- Locks a sliding bar in a leg link at the chosen length. The worst load is 1,200 N along the bar, when a sagging wearer and the robot stand on one leg.
- Datum: the housing's outer wall face, measured inward along the pin's axis.
- Housing wall: 0 to 6 mm, reamed hole of 6 mm.
- Plastic liner: 6 to 7.5 mm, hole of 6.5 mm.
- Bar wall: 7.6 to 13.5 mm, holes of 6.2 mm at 10 mm steps. A signal lead runs in the hollow behind it, so nothing may enter there.
- A lever draws the pin out by 5.1 mm through a 3 mm dowel that crosses the axis 5.5 mm outside the wall face. The lever's underside is 4.5 mm from the axis.
- The cover is 18 mm outside the wall face.
- Indoors, moved by hand several times a day; 320 a year.

A 6 mm pin has to take 1,200 N across a gap, so it is turned from 42CrMo4 and blackened. Shear is 1,200 N over 27.9 mm², or 43 MPa. Bending between housing wall and bar adds about 200 MPa, which would leave little margin in 6061 aluminium.

The shank is 5.96 mm in diameter, to slide in the reamed hole, and 12 mm long. It enters the bar's wall by 4.4 mm and stops 1.5 mm short of the hollow. The 5.1 mm stroke therefore clears the bar. A 0.5 mm chamfer leads it into the next hole.

An 8 mm head, 10 mm long, rests on the housing wall and sets the depth. It passes 0.5 mm under the lever, and when drawn it still clears the cover by about 3 mm. The cross hole is reamed to 2.98 mm, so the dowel is a press fit and needs no other retainer.

CAD program (FreeCAD, mm):

```python
"""Index pin. z = 0 is the housing's outer wall face and z runs outward, so the shank lies at negative z."""

import FreeCAD as App
import Part
from FreeCAD import Vector

LEAD = 0.5
TIGHT = 0.02
GUIDE_HALF = 27.5
SLIDER_W = 40
INDEX_D = 6
INDEX_GRIP = 4.5
PIVOT_X = 33
PEG_D = 3
Y = Vector(0, 1, 0)
INDEX_TIP = SLIDER_W / 2 - INDEX_GRIP - GUIDE_HALF
INDEX_PIN_SECTION = [(0, INDEX_TIP), ((INDEX_D - 0.04) / 2, INDEX_TIP, LEAD), ((INDEX_D - 0.04) / 2, 0), (4, 0), (4, 10, LEAD), (0, 10)]


def chamfered(section):
    """The corners of a turned section, with its chamfers drawn out."""
    points = []
    for before, corner, after in zip(section[-1:] + section[:-1], section, section[1:] + section[:1]):
        here = Vector(corner[0], 0, corner[1])
        if len(corner) == 3:
            for other in (before, after):
                way = Vector(other[0], 0, other[1]) - here
                way.normalize()
                points.append(here + way * corner[2])
        else:
            points.append(here)
    return points


section = chamfered(INDEX_PIN_SECTION)
profile = Part.Face(Part.makePolygon(section + section[:1]))
pin = profile.revolve(Vector(0, 0, 0), Vector(0, 0, 1), 360)

# Reamed cross hole for the peg, right through the head
hole = Part.makeCylinder((PEG_D - TIGHT) / 2, 10, Vector(0, -5, PIVOT_X - GUIDE_HALF), Y)

result = pin.cut(hole)
Part.show(result)
```
